One corner upright of the 2710 mm high end guard on a pallet car also holds the bracket of a range-laser reflector. Heights are from the floor. The post stands on a foot plate whose top is at 287, with a gusset behind it up to 497. Cross rails, 50 x 40 mm, meet it at 690, 1190, 1690, 2190 and 2690, and the short rails of a flared wing meet its other side at the same heights. Plywood panels are screwed to its inner face with M5 at 690, 1190, 1640, 1740, 2190 and 2690; the reflector's bracket takes M5 on the outer face at 2260 and 2400. When the car meets its buffers at low speed, loads lean on the guard, with 1 kN on this post at 1525. A 3 mm thick cap closes the top. Thirty a year, for a damp hall.

The cross rails decide the section: the same 50 x 40 x 5 mm S235 tube, with its 50 mm side in the direction of the push, lets inner and outer faces lie flush.

The weakest place is just above the gusset. There 1 kN × 1.03 m = 1.03 kN·m acts on about 9.2 cm³, the rounded corners allowed for, or roughly 112 MPa, even if nothing holds the guard at its top.

The tube is sawn to 2420 mm, from the foot plate to 2707 mm, and the cap brings it to 2710 mm.

A 5 mm wall takes M5 screws directly, so no nuts are needed in a tube that is closed after welding. The threads are drilled and tapped once the guard is welded, because five rails on each side will pull the post about. Paint covers it together with the guard.

The model, in build123d:

```python
"""Reflector post."""

from build123d import *

BOTH = (1, -1)
X = Vector(1, 0, 0)
Y = Vector(0, 1, 0)
END_TOP = 275
GUARD_TOP = 2710
GUARD_TUBE = (50, 40, 5, 8)
RAIL_Z = range(690, 2691, 500)
GUARD_MID = RAIL_Z[2]
FOOT_T = 12
FOOT_TOP = END_TOP + FOOT_T
PLUG_T = 3
PANEL_ROWS = (50, 500, 1000)
REFLECTOR_POST_Z = (2260, 2400)


def at(point, normal):
    return Plane(Vector(point), z_dir=normal).location


def holes(d, depth, normal, points):
    """Holes that start at points on a face with that outward normal."""
    with Locations(*[at(p, normal) for p in points]):
        Cylinder(d / 2, depth, align=(Align.CENTER, Align.CENTER, Align.MAX), mode=Mode.SUBTRACT)


def hollow(w, h, wall, r):
    """The section of a rectangular tube."""
    with BuildSketch() as sketch:
        RectangleRounded(w, h, r)
        RectangleRounded(w - 2 * wall, h - 2 * wall, r - wall, mode=Mode.SUBTRACT)
    return sketch.sketch


ACROSS = {"X": Plane.YZ, "Y": Plane((0, 0, 0), x_dir=X, z_dir=Y), "Z": Plane.XY}


def tube(section, axis, start, end):
    """A length of rectangular tube; along X or Y, the section's height stands upright."""
    extrude(ACROSS[axis].offset(start) * hollow(*section), end - start, dir=ACROSS[axis].z_dir)


POST_SCREW_Z = [GUARD_MID + s * z for s in BOTH for z in PANEL_ROWS]
HALF_TUBE, TUBE_WALL = GUARD_TUBE[0] / 2, GUARD_TUBE[2]


def guard_post():
    tube(GUARD_TUBE, "Z", FOOT_TOP, GUARD_TOP - PLUG_T)
    holes(5, TUBE_WALL, -X, [(-HALF_TUBE, 0, z) for z in POST_SCREW_Z])


with BuildPart() as post:
    guard_post()
    holes(5, TUBE_WALL, X, [(HALF_TUBE, 0, z) for z in REFLECTOR_POST_Z])

result = post.part
```
